Toy motor cubes charge in a row: round contacts on their faces pull together by magnet and pass the current on. This part is the outer conductor of one contact and houses its magnet.

Heights are from the circuit board on which it stands.

- Board: solder joint at height 0.
- Cover: inner face at 3.0 mm, outer face at 4.5, with a 10.3 mm hole round the contact that widens to 10.9 at the inner face.
- Magnet: ring of 8 x 5 x 3 mm, put in from the board's side, as near the mating face as possible.
- Insulator: 8.26 mm disc pressed in behind the magnet; its 4.7 mm neck carries the centre pole out to the front.
- A screw boss limits the radius under the cover to 5.7 mm.
- Current: 5 V, up to 1 A. Pull between two contacts: about 4 N.
- The magnet must never come free in a child's hands.
- Touched daily; 120,000 a year.

The ring must conduct, take solder and let the magnet's field through. Steel would short-circuit the field, so it is free-cutting brass C360. A round, stepped part like this is turned from bar, then nickel plated against wear and tarnish.

It is 4.9 mm high and so stands 0.4 mm proud of the cover. The mating face is 8 mm across, raised 0.1 mm above the 10 mm body, so that two rings meet there and not on their edges.

An 8.2 mm bore from behind takes the magnet and stops 0.4 mm short of the face. This web keeps the magnet in, while two magnets still come within 0.8 mm of each other. A 0.3 mm chamfer leads the insulator into its press fit, and a 4.8 mm eye lets its neck through.

The foot widens to 11 mm up to a height of 2.8 mm. This shoulder lies 0.2 mm under the cover and is 0.35 mm larger all round than its hole, 0.05 mm at the hole's widened mouth. A hard pull ends on the cover, not on the solder.

The model, in CadQuery:

```python
"""Contact ring."""

import cadquery as cq

LEAD = 0.3  # lead-in chamfers
EDGE = 38
HALF = EDGE / 2
CONTACT_D = 10
CONTACT_FACE_D = 8
CONTACT_PROUD = 0.4
CONTACT_EYE = 4.8
CONTACT_SHOULDER, SHOULDER_H, CONTACT_STEP, CONTACT_BREAK, CONTACT_BORE = 11, 2.8, 0.1, 0.2, 8.2
CONTACT_FRONT = 0.4  # two contacts draw each other with 4.1 N, less 0.5 N of the pogo pin
BOARD_Z = 14.5
CONTACT_H = HALF + CONTACT_PROUD - BOARD_Z


def make_contact_ring():
    return (
        cq.Workplane("XY")
        .circle(CONTACT_SHOULDER / 2)
        .extrude(SHOULDER_H)
        .union(cq.Workplane("XY").circle(CONTACT_D / 2).extrude(CONTACT_H - CONTACT_STEP))
        .faces(">Z")
        .edges()
        .chamfer(CONTACT_BREAK)
        .union(cq.Workplane("XY").circle(CONTACT_FACE_D / 2).extrude(CONTACT_H))
        .cut(cq.Workplane("XY").circle(CONTACT_BORE / 2).extrude(CONTACT_H - CONTACT_FRONT))
        .cut(cq.Workplane("XY").circle(CONTACT_EYE / 2).extrude(CONTACT_H))
        .faces("<Z")
        .edges(cq.selectors.RadiusNthSelector(0))
        .chamfer(LEAD)
    )


result = make_contact_ring()
```
